- Function: carries a screw nut's thrust to the toothed sector that bends a robotic thumb.
- Datum: the screw's axis, with the sector in front of it.
- Sector: module 0.6, 22 teeth on the full circle, pressure angle 25 degrees, 5 mm wide, axis 10.5 mm in front. It turns 46 degrees.
- Nut: 4.23 mm across and 7.5 mm long, with a flange 5 mm across and 0.6 mm thick at the motor's end. It is pressed in and runs on an M3 screw.
- Guide: 6.6 mm wide and 15.4 mm long, with 1.6 mm corners. Its lips lie 1.6 mm in front and leave a 5 mm opening. A steel lid lies 3.4 mm behind. The guide's ends should stop the rack about 3 degrees past the range.
- Sensor: a 1.46 mm peg enters 1.2 mm deep from the lid's side, at mid-length.
- Load: 372 N of thrust at most. The screw must not take the teeth's side force.
- Greased; 400 a year.

The teeth push the rack sideways as well as along, and the screw may feel only thrust. The rack is therefore a T-section. Its wings, 6.5 mm across, slide under the guide's lips and its back slides on the lid, with 0.02 mm of play at each face. The toothed stem, 4.8 mm wide, stands through the opening.

Five teeth make it 9.4 mm long. The sector's 46 degrees need 6.6 x 0.80 = 5.3 mm of travel. The guide leaves 6.0 mm, so its ends stop the rack 3 degrees past each end of the range.

The nut sits in a 4.2 mm bore, with its flange sunk into the end that takes the thrust of a grip. About 1 mm of steel remains between bore and tooth roots. A cross hole in the back takes the sensor's peg.

Small teeth under some 320 N need hard flanks. I mill the body from 16MnCr5, cut the teeth, case-harden to 60 HRC, and grind the sliding faces.

The part in build123d (millimetres):

```python
"""Bend rack."""

import math
from collections import namedtuple
from build123d import *

X = Vector(1, 0, 0)
Z = Vector(0, 0, 1)
CUT = Mode.SUBTRACT
Bore = namedtuple("Bore", "kind d at way depth pilot", defaults=[0])
PITCH = {1.6: 0.35, 2: 0.4, 2.5: 0.45, 3: 0.5, 8: 0.5, 8.5: 0.5, 9: 0.5}
LEAD_IN = 0.2
SINK = 2.24  # ISO 10642 head diameter over thread diameter
SEAT_PLAY = 0.05
SIDE_PLAY = 0.1
SCREW_D = 3
NUT_PLAY = 0.02
PEG_D = 1.5
CENTRES = 10.5  # screw's axis to the sector's axis
MODULE = 0.6
PRESSURE_ANGLE = 25
RackSet = namedtuple("RackSet", "teeth rack_teeth room back")
SWING_SET, BEND_SET = RACK_SETS = RackSet(20, 6, 10.8, 5.1), RackSet(22, 5, 7.7, 3.4)
RACK_HALF = 3.3
RACK_FRONT = 1.6
RACK_TEETH_HALF = 2.4
RACK_CORNER = 1.6
RACK_NUT, RACK_NUT_FLANGE, RACK_NUT_SUNK = (4.2, 7.5), (5, 0.6), 0.3  # diameter, length


def outline(corners=(), discs=()):
    """A polygon of corners (u, v) or (u, v, radius), joined with discs (u, v, radius)."""
    with BuildSketch() as sketch:
        if corners:
            Polygon(*(c[:2] for c in corners), align=None)
        for u, v, radius in (c for c in corners if len(c) > 2 and c[2]):
            fillet(sketch.vertices().sort_by_distance((u, v))[0], radius)
        for u, v, radius in discs:
            with Locations((u, v)):
                Circle(radius)
    return sketch.sketch


def oblong(u0, u1, v0, v1, radius=0):
    return outline([(u0, v0, radius), (u1, v0, radius), (u1, v1, radius), (u0, v1, radius)])


def along_x(sketch, x0, x1, mode=Mode.ADD):
    """Extrudes a sketch in y, z."""
    return extrude(Plane.YZ.offset(min(x0, x1)) * sketch, abs(x1 - x0), dir=X, mode=mode)


def facing(at, way):
    """A place whose z axis points that way."""
    return Plane(origin=at, z_dir=way).location


def spun(profile, place=Location(), mode=Mode.ADD):
    """Revolves a profile of (radius, z) about the z axis of a place."""
    add(place * revolve(Plane.XZ * outline(profile), Axis.Z, mode=Mode.PRIVATE), mode=mode)


def bore_holes(bores):
    for kind, d, at, way, depth, pilot in bores:
        r = d / 2
        wall = [(r, 0), (r, depth)]
        if kind == "sink":
            head = SINK * r
            wall = [(head, -1), (head, 0), (r + 0.1, head - r - 0.1), (r + 0.1, depth)]
        if kind == "ream":
            wall[:1] = [(r + LEAD_IN, 0), (r, LEAD_IN)]
        if pilot > depth:
            core = r - (PITCH[d] / 2 if kind == "tap" else 0.1)
            wall += [(core, depth), (core, pilot)]
        spun([(0, wall[0][1]), *wall, (0, wall[-1][1])], facing(at, way), CUT)


TOOTH_PITCH, DEDENDUM = math.pi * MODULE, 1.25 * MODULE


def pitch_radius(gears):
    return MODULE * gears.teeth / 2


def rack_length(gears):
    return gears.rack_teeth * TOOTH_PITCH


def rack_line(gears):
    return CENTRES - pitch_radius(gears)


def rack_bores(gears):
    """The seats of the nut's flange and of the nut, and the hole for the wiper's peg."""
    end, recess = rack_length(gears) / 2, RACK_NUT_SUNK + RACK_NUT_FLANGE[1]
    return [Bore("flat", RACK_NUT_FLANGE[0] + SIDE_PLAY, (0, 0, end), -Z, recess), Bore("drill", RACK_NUT[0], (0, 0, end - recess), -Z, 2 * end - recess),
            Bore("drill", PEG_D, (-gears.back, 0, 0), X, gears.back - SCREW_D / 2)]


def rack_blank(gears, stock=0):
    """stock: left for grinding on the back and on the wings' faces."""
    half, end = RACK_HALF - SEAT_PLAY, rack_length(gears) / 2
    with BuildPart() as part:
        along_x(oblong(-half, half, -end, end, RACK_CORNER), NUT_PLAY - gears.back - stock, RACK_FRONT - NUT_PLAY + stock)
        along_x(oblong(-RACK_TEETH_HALF, RACK_TEETH_HALF, -end, end, RACK_CORNER), 0, rack_line(gears) + MODULE)
    return part.part


gears = BEND_SET

line, slope = rack_line(gears), math.tan(math.radians(PRESSURE_ANGLE))
flank = [(line + rise, TOOTH_PITCH / 4 + rise * slope) for rise in (-DEDENDUM, MODULE)]
gap = outline([*((x, -z) for x, z in flank), *flank[::-1]])
with BuildPart() as part:
    add(rack_blank(gears))
    with BuildSketch(Plane.XZ):
        with GridLocations(0, TOOTH_PITCH, 1, gears.rack_teeth + 1):
            add(gap)
    extrude(amount=RACK_HALF, both=True, mode=CUT)
    bore_holes(rack_bores(gears))

result = part.part
```
